Design a hand-tightened cap for the drain of a drone's spray tank; the suction hose leaves through it.

The neck has an outside thread, 50 × 3 mm, trapezoidal and 0.9 deep, with three turns that start 2 mm from its rim. Its foot flange lies 13.2 mm behind the rim. Between rim and cap goes a flat silicone seal, 50.4 mm outside and 2 thick, squeezed by 0.3. A hose elbow with an M10 × 1 stud, 10 mm long, passes through the middle. It has a 16 mm sealing washer outside, squeezed to 1.7 mm, and a nut 5 mm high inside.

People open it with wet gloves to clean the strainer. It holds pesticide or fertiliser at almost no pressure. Yearly number: 2,000.

The cap is a shallow cup with an inside thread. An unscrewing core would be a complicated tool for 2,000 a year, so the thread is made to strip off a plain one. Its 0.9 mm depth asks the 50 mm bore to stretch by about 3.6%, which polypropylene can bear while warm. Two turns are enough at this pressure.

The bore is 50.2 mm, 0.2 over the neck's thread, and it pinches the seal's edge so that the seal stays in the cap. The cup is 16 mm high and ends more than 1 mm short of the neck's flange, so the seal meets the rim first.

Ten lobes round the 55 mm outside give gloves a hold. The end wall is 2.5 mm thick with a 10.3 mm hole. With the washer's 1.7 mm and the 5 mm nut it adds up to 9.2 mm, within the stud's 10.

CAD program (build123d, mm):

```python
"""Outlet cap."""

import math
from build123d import *

DRAFT = 1
THREAD_DEPTH, THREAD_PLAY, THREAD_START = 0.9, 0.2, 45  # the outlet's trapezoidal thread, shallow enough to strip off its core
CAP_WALL = 2.5
SEAL_T = 2
SEAL_SQUEEZE = 0.3
OUTLET_D = 50
OUTLET_PITCH = 3
OUTLET_TURNS = 3
OUTLET_CAP_D = 55
OUTLET_CAP_H = 16
ELBOW_THREAD = 10
Z = Vector(0, 0, 1)
ON_FLOOR = (Align.CENTER, Align.CENTER, Align.MIN)
CUT = Mode.SUBTRACT


def tan(degrees):
    return math.tan(math.radians(degrees))


def level(z):
    return Plane.XY.offset(z)


def outline(points, plane=Plane.XY, r=0, inset=0):
    """A polygon with rounded corners."""
    if sum(a[0] * b[1] - b[0] * a[1] for a, b in zip(points, points[1:] + points[:1])) < 0:
        points = points[::-1]
    with BuildSketch(plane) as sketch:
        Polygon(*points, align=None)
        if inset:
            offset(amount=-inset, kind=Kind.INTERSECTION)
        if r:
            fillet(sketch.vertices(), r)
    return sketch.sketch


def boss(at, way, d, length, draft=0, mode=Mode.ADD):
    """A round pad from a point, or from each of a list, along a direction; it narrows by its draft."""
    with Locations(*[Plane(point, z_dir=way) for point in (at if isinstance(at, list) else [at])]):
        if draft:
            Cone(d / 2, d / 2 - length * tan(draft), length, align=ON_FLOOR, mode=mode)
        else:
            Cylinder(d / 2, length, align=ON_FLOOR, mode=mode)


def bore(at, way, d, length, draft=0):
    boss(at, way, d, length, draft, CUT)


def turned(profile, mode=Mode.ADD):
    """(radius, z) points revolved about z."""
    revolve(outline(profile, Plane.XZ), Axis.Z, mode=mode)


def helix(crest, rise, land, pitch, start, turns, mode=Mode.ADD):
    """A right-hand ridge or groove about z, with flanks of 30 degrees; its foot lies rise beyond its crest."""
    foot = land / 2 + abs(rise) * tan(30)
    with BuildPart(mode=Mode.PRIVATE) as turn:
        with BuildLine() as path:
            Helix(pitch, pitch, crest)
        sweep(outline([(crest, -land / 2), (crest + rise, -foot), (crest + rise, foot), (crest, land / 2)], Plane.XZ), path.line, is_frenet=True)
    with Locations([(0, 0, start + k * pitch) for k in range(turns)]):
        add(turn.part.rotate(Axis.Z, THREAD_START), mode=mode)


def thread_ridge(d, pitch, start, turns, inside=False):
    """Inside, the crest is drafted toward -z, and bears on the lower flank of the outside thread of the same start."""
    rise = THREAD_DEPTH + 0.6
    if inside:
        start += pitch / 2 + THREAD_PLAY
        helix(d / 2 - THREAD_DEPTH, rise, pitch / 2 - 0.88, pitch, start, turns)
        bore((0, 0, start + turns * pitch + 1), -Z, d - 2 * THREAD_DEPTH + 0.3, turns * pitch + 3, -DRAFT)
    else:
        helix(d / 2, -rise, pitch / 2 - 0.64, pitch, start, turns)


def cup(inside, outside, height, lobes):
    """It opens toward -z, its inner floor at z = 0, and has lobes for the fingers."""
    low, r = CAP_WALL - height, inside / 2
    turned([(0, 0), (r, 0), (r - low * tan(DRAFT), low + 0.5), (r + 0.7, low), (outside / 2, low), (outside / 2 - height * tan(DRAFT), CAP_WALL - 1.2), (outside / 2 - 1.8, CAP_WALL), (0, CAP_WALL)])
    with BuildSketch(level(low)) as grips:
        with PolarLocations(outside / 2, lobes, 180 / lobes):
            RectangleRounded(3.2, 1.5 * outside / lobes, 1.4)
    extrude(grips.sketch, height - 3, taper=DRAFT)


with BuildPart() as cap:
    cup(OUTLET_D + THREAD_PLAY, OUTLET_CAP_D, OUTLET_CAP_H, 10)
    thread_ridge(OUTLET_D, OUTLET_PITCH, SEAL_SQUEEZE - SEAL_T - 2 - OUTLET_TURNS * OUTLET_PITCH, OUTLET_TURNS - 1, inside=True)
    bore((0, 0, 0), Z, ELBOW_THREAD + 0.3, CAP_WALL)

result = cap.part
```
